A portable track is built from sections of T-slot rail that butt end to end. This part lies in a slot across the joint and holds the two ends together as one beam. Dowels already align them.

- Slot: mouth 8.2 wide, lips 2.2 thick. Behind them it is 16.5 wide down to 5.2 from the face, then narrows evenly to 8.9 at the floor, 9 from the face.
- Free length of slot: 130 to either side of the joint.
- Nothing may stand out of the slot.
- Tension at the joint: up to 850 N, as the trolley crosses.
- It is loosened on one side and tightened again whenever the track is moved, with a hexagon key through the slot's mouth.

Sixteen a track, 2,400 a year.

A flat bar with set screws does this without any drilling in the rail: the screws press on the slot's floor and push the bar against the lips, and friction carries the pull.

The section is nearly the largest that goes in. A bar 5 thick reaches 7.2 from the face, where the slot has narrowed to 12.5, so it is 12 wide. At a 6 mm hole, 6 x 5 = 30 mm² is left, and 850 N makes 28 MPa.

The threads are only 5 mm long and are tightened again and again, so I take C45 rather than mild steel. There are two M6 threads a side, 30 and 80 from the joint. An M6 x 8 screw standing on the floor ends 1 mm below the rail's face.

At 200 long the bar stays within the free length. Sawn from bright flat steel, it needs only tapping and zinc plating.

The part in build123d (millimetres):

```python
"""Rail joiner."""

from functools import cache
from build123d import *

STRIP_W, STRIP_T = 12, 5  # flat steel that slides in the slots
JOINER_L, JOINER_SCREWS = 200, (-80, -30, 30, 80)
DOWN = (Align.CENTER, Align.CENTER, Align.MAX)


def holes(d, *places, depth=None):
    """Plain holes, right through unless a depth is given."""
    with Locations(*places):
        Hole(d / 2, depth)


def slot_strip(length, d, places):
    with BuildPart() as strip:
        Box(length, STRIP_W, STRIP_T, align=DOWN)
        holes(d, *[(x, 0) for x in places])
    return strip.part


@cache
def make_rail_joiner():
    return slot_strip(JOINER_L, 6, JOINER_SCREWS)


result = make_rail_joiner()
```
